A small gear pump must deliver at least 130 cm3/min of mineral oil at 12 bar, straight off a motor at 1,350 rpm. We need the driving gear. The oil is grade 46 to 68, at 10 to 40 C.

Interfaces, from the shaft's axis:

- Chamber: 15.92 mm bore, 3.04 mm deep, between flat ground plates. Its dowels have 0.02 mm of play.
- Mating gear: 18 teeth, module 0.8, 20 degrees, on a centre distance of 14.4 mm, ratio 1:1.
- Shaft: 5.97 mm in a 6.00 mm bore. A loose 2 x 8 mm pin crosses it at the middle of the chamber's depth and passes on up to 0.08 N m. Nothing else keeps that pin from sliding out.

The gear's tips must never touch the chamber wall. Leakage past tips and faces comes straight off the delivery. The yearly number is 4,000.

Delivery depends on tooth volume and on small gaps. With 18 teeth of module 0.8 and 3 mm width, one turn moves about 2π x 3 x (7.9² - 7.2² - 0.46) = 190 mm3. At 1,350 rpm that is 257 cm3/min, so nearly half may slip back before delivery falls below 130.

The gear is hobbed from 16MnCr5, case-hardened against wear, then ground on faces, bore and tips. Eighteen teeth can be hobbed without undercutting their roots.

Width is 3.00 mm in a 3.04 mm chamber. The tips are ground to 15.8 mm, which leaves 0.06 mm a side. The bore is 5.98 mm, only 0.01 mm over the shaft. Shaft, hub and dowel play then add up to (0.03 + 0.01 + 0.02) / 2 = 0.03 mm, half the tip gap.

A slot of 8.2 x 2.1 mm across the bore takes the pin. It is closed at both ends, so the pin cannot slide out.

CAD program (CadQuery, mm):

```python
"""Drive gear."""

import math
import cadquery as cq

SHAFT_D = 6
MODULE = 0.8
TEETH = 18
GEAR_W = 3
BACKLASH = 0.06
CENTRES = MODULE * TEETH
GEAR_D = MODULE * (TEETH + 2) - 0.2  # the tips are ground after hardening
RUN_PLAY = 0.03
HUB_PLAY = 0.01
PIN_D = 2
DRIVE_PIN_L = 8
PIN_PLAY = 0.1


def toward(angle, length):
    return length * math.cos(math.radians(angle)), length * math.sin(math.radians(angle))


RUNNING_D = SHAFT_D - RUN_PLAY


def gear(bore):
    """Involute spur gear, 20 degrees, with a tooth on +x."""
    pitch, tip = CENTRES / 2, GEAR_D / 2
    base, root = pitch * math.cos(math.radians(20)), pitch - 1.25 * MODULE

    def half_tooth(r):
        involute = lambda a: math.tan(a) - a
        return math.degrees((math.pi * MODULE / 2 - BACKLASH) / CENTRES + involute(math.radians(20)) - involute(math.acos(min(1, base / r))))

    flank = [base + (tip - base) * k / 4 for k in range(5)]
    outline = cq.Workplane("XY").moveTo(*toward(-half_tooth(base), root))
    for k in range(TEETH):
        a, b = 360 * k / TEETH, 360 * (k + 1) / TEETH
        outline = (
            outline.lineTo(*toward(a - half_tooth(base), base))
            .spline([toward(a - half_tooth(r), r) for r in flank[1:]], includeCurrent=True)
            .threePointArc(toward(a, tip), toward(a + half_tooth(tip), tip))
            .spline([toward(a + half_tooth(r), r) for r in flank[-2::-1]], includeCurrent=True)
            .lineTo(*toward(a + half_tooth(base), root))
            .threePointArc(toward((a + b) / 2, root), toward(b - half_tooth(base), root))
        )
    return outline.close().moveTo(0, 0).circle(bore / 2).extrude(GEAR_W)


KEYWAY = (DRIVE_PIN_L + 2 * PIN_PLAY, PIN_D + PIN_PLAY)  # shuts the drive pin in at both ends

result = gear(RUNNING_D + HUB_PLAY).cut(
    cq.Workplane("XY").box(*KEYWAY, GEAR_W, centered=(True, True, False))
)
```
